- The soft part of a therapy chair's lower-back pad.
- Sits on a plywood board, 254 × 88 × 12, with 12 mm corners. Datum: the middle of the board's back face.
- Four nut flanges, 19 across and 1.2 thick, lie on the board's front at (±55, ±15).
- A coated cover, 1 mm thick, is drawn over the foam and round to the back of the board, where its hem lies flush in a rebate, 1 deep and 16.5 wide, along the board's edge. It needs a line for its seam.
- The next pad starts 57 mm above the middle.
- A patient leans on it with about 300 N for up to an hour and must feel neither the board's edge nor the nuts.
- 100 a year.

300 N over 268 × 102 mm is 11 kPa. That is little for strength, so comfort decides the shape, but it would press common seat foam, which carries about 4 kPa at 40% compression, far past half its height. The foam must be a firm grade that carries 11 kPa at 40%; of the 29 mm over the board, 17 are then left under load. Cold-cure foam poured into a mould that is then shut with a vented lid gives the crown and the recesses in one shot: the mould's floor forms the crown, and the lid the recesses. Such a mould is cheap enough for 100 a year.

The foam is 29 mm thick over the board at the middle. It also wraps the board's edges with a 7 mm rim, so plywood never meets the cover at the sides. The front is slightly crowned, with a 4 m radius, and its edge is rounded by 12 mm. The back edge is rounded by 6 mm, where the cover turns in.

About 19 mm from the back, the sides step in by 1.5 mm all round, which gives the seam its line. Four pockets, 21 mm across and 2.5 deep, clear the nut flanges. With its cover the pad reaches 52 mm above the middle, 5 short of the next one.

The part in FreeCAD (millimetres):

```python
"""Lumbar foam."""

import FreeCAD as App
import Part
from FreeCAD import Vector
from math import radians, tan

Z = Vector(0, 0, 1)
SIDES = (-1, 1)
SPINE_X = 55
LUMBAR = (270, 104, 42, 13, 4000)
CORNER = 20
VINYL = 1
BOARD_T = 12
BOARD_INSET = 8
SEAM_STEP, SEAM_DROP = 1.5, 10  # the seam round each cover, and how far it lies under the rounded edge
LUMBAR_NUTS = [(s * SPINE_X, y) for s in SIDES for y in (-15, 15)]


def pad_outline(pad, inset, z=0):
    w, l = pad[0] / 2 - inset, pad[1] / 2 - inset
    r = CORNER - inset
    arcs = [
        Part.makeCircle(r, Vector(w - r, l - r, z), Z, 0, 90),
        Part.makeCircle(r, Vector(r - w, l - r, z), Z, 90, 180),
        Part.makeCircle(r, Vector(r - w, r - l, z), Z, 180, 270),
        Part.makeCircle(r, Vector(w - r, r - l, z), Z, 270, 360),
    ]
    edges = []
    for arc, following in zip(arcs, arcs[1:] + arcs[:1]):
        start = arc.valueAt(arc.LastParameter)
        end = following.valueAt(following.FirstParameter)
        edges += [arc, Part.makeLine(start, end)]
    return Part.Wire(edges)


def cushion(pad, inset):
    """The crowned form of a pad, so far inside its skin."""
    high, edge, crown = pad[2:]
    seam = high - edge - SEAM_DROP - inset * tan(radians(22.5))

    top = Part.Face(pad_outline(pad, inset + SEAM_STEP, inset)).extrude(Z * (high + 5))
    sphere = Part.makeSphere(crown - inset)
    sphere.Placement = App.Placement(Vector(0, 0, high - crown), App.Rotation(Vector(1, 0, 0), 90))
    top = top.common(sphere)
    crown_face = max(top.Faces, key=lambda f: f.CenterOfMass.z)
    top = top.makeFillet(edge - inset, crown_face.OuterWire.Edges)

    base = Part.Face(pad_outline(pad, inset, inset)).extrude(Z * (seam - inset))
    slope = Part.makeLoft([pad_outline(pad, inset + k, seam + k) for k in (0, 2 * SEAM_STEP)], True, True)
    body = top.fuse(base).removeSplitter().fuse(slope).removeSplitter()

    bottom = min(body.Faces, key=lambda f: f.CenterOfMass.z)
    return body.makeFillet(BOARD_INSET - 1 - inset, bottom.Edges)


pad = LUMBAR
nuts = LUMBAR_NUTS

part = cushion(pad, VINYL)
part = part.cut(Part.Face(pad_outline(pad, BOARD_INSET)).extrude(Z * BOARD_T))
for x, y in nuts:
    part = part.cut(Part.makeCylinder(21 / 2, 2.5, Vector(x, y, BOARD_T)))

result = part
Part.show(result)
```
